- Two jobs in a light curtain's optical module: trim sixteen beams in height, and hold the module firmly rearward in its housing.
- Datum: the trough's top face, on which it lies; x 0 on the beams, y 0 mid-module. The trough's walls support it out to x ±6.6, bosses round the pegs to ±9.
- Beams every 10 mm, y −75 to 75, from 0.9 mm apertures 14.3 mm below; lenses of 16.5 mm focal length above. A 14 mm rod must always cover one whole beam, with 0.2 mm lost at module joints.
- Pegs: 2 mm, at x ±7.4, y ±10, ±40, ±70.
- Lens strips 19.6 mm wide lie directly on top.
- Housing ledges face it 2.2 mm above the datum, from x ±10 to ±16.6. The module slides in along y.
- Module mass 80 g, shock 10 g; keep at least three times that force.
- −10 to 55 °C. 20,000 a year.

Both jobs suit one strip of 0.2 mm stainless spring steel 301, stamped in a progressive die and blackened.

**Trimming.** Openings are 6 × 2.8 mm. At the lens, light from a single point would be 2.8 × 16.5/14.3 = 3.23 mm high; the aperture's width adds 0.9 × 2.2/14.3 = 0.14 mm, so the beam is 3.4 mm high. Play on the pegs can part two masks by another 0.1 mm at a joint, so the rod needs 10 + 3.4 + 0.2 + 0.1 = 13.7 mm.

**Holding.** Shock pulls with 0.08 × 98 = 8 N, so at least 24 N is wanted. Four tabs, at y ±60 on both edges, bend up 27° and stand 2.8 mm high where the ledge allows 2.2 mm. Each is deflected 0.6 mm. Taken as a strip 30 mm wide and 9.2 mm long from the trough wall, leaving out the bosses' support, that gives about 9 N a tab and 36 N in all.

The tabs taper from 36 to 24 mm, so their slanted flanks lead the module into the housing. The bend starts outside the lens strips, with a 1 mm inner radius.

Peg holes at y ±10 are round, 2.1 mm; those further out are slots, which take up tolerance and heat.

The part in build123d (millimetres):

```python
"""Lens mask. Trims the beams; its four tabs stand 0.6 into the window ledges and press the module onto the reference ribs with about 40 N."""

from math import radians, sin, cos
from build123d import *

PITCH = 10
BEAMS = 16
MODULE_L = PITCH * BEAMS
STRIP_L = MODULE_L - 0.4
BEAM_SPOTS = [(0, (i - (BEAMS - 1) / 2) * PITCH) for i in range(BEAMS)]
LENS_STRIP_YS = (-MODULE_L / 4, MODULE_L / 4)  # two short strips keep the acrylic's growth off the beams' aim
LENS_W = 19.6
FOIL_T = 0.2
MASK_OPENING, MASK_OPENING_R = (6, 2.8), 0.5  # beam 3.4 high: a rod of 13.7 covers one even at the modules' joint
TAB_X, TAB_Y, TAB_L, TAB_ANGLE, TAB_R, TAB_ROOT, TAB_TIP = 10.4, 60, 5.5, 27, 1, 36, 24
PEG_X = 7.4
PEG_PITCH = 30
PEG_HOLE = 2.1
SLOT_TRAVEL = 0.6
LENS_PEGS = [(side * PEG_X, y) for y in (-PEG_PITCH, 0, PEG_PITCH) for side in (-1, 1)]
PEGS = [(x, middle + y) for middle in LENS_STRIP_YS for x, y in LENS_PEGS]


def box_corners(x0, y0, x1, y1):
    return (x0, y0), (x1, y0), (x1, y1), (x0, y1)


def locating_holes(spots, d):
    """Round at a strip's middle; slots toward its ends take up tolerance and heat."""
    with BuildSketch() as holes:
        with Locations(*spots):
            Circle(d / 2)
        with Locations(*[(x, y) for x, y in spots if abs(y) > PITCH]):
            SlotCenterToCenter(SLOT_TRAVEL, d, rotation=90)
    return holes.sketch


angle = radians(TAB_ANGLE)
bend_end = (TAB_X + (TAB_R + FOIL_T) * sin(angle), 0, (TAB_R + FOIL_T) * (1 - cos(angle)))
with BuildPart() as tab:
    with BuildSketch():
        Polygon(*box_corners(LENS_W / 2, -TAB_ROOT / 2, TAB_X, TAB_ROOT / 2), align=None)
    extrude(amount=FOIL_T)
    revolve(tab.faces().sort_by(Axis.X)[-1], Axis((TAB_X, 0, TAB_R + FOIL_T), (0, -1, 0)), TAB_ANGLE)
    with BuildSketch(Pos(bend_end) * Rot(0, -TAB_ANGLE, 0)):  # the tapered flanks lead it into the housing
        Polygon((0, -TAB_ROOT / 2), (TAB_L, -TAB_TIP / 2), (TAB_L, TAB_TIP / 2), (0, TAB_ROOT / 2), align=None)
    extrude(amount=FOIL_T)
with BuildPart() as mask:
    with BuildSketch():
        Rectangle(LENS_W, STRIP_L)
        with Locations(*BEAM_SPOTS):
            RectangleRounded(*MASK_OPENING, MASK_OPENING_R, mode=Mode.SUBTRACT)
        add(locating_holes(PEGS, PEG_HOLE), mode=Mode.SUBTRACT)
    extrude(amount=FOIL_T)
    with Locations((0, -TAB_Y), (0, TAB_Y)), PolarLocations(0, 2):
        add(tab.part)

result = mask.part
```
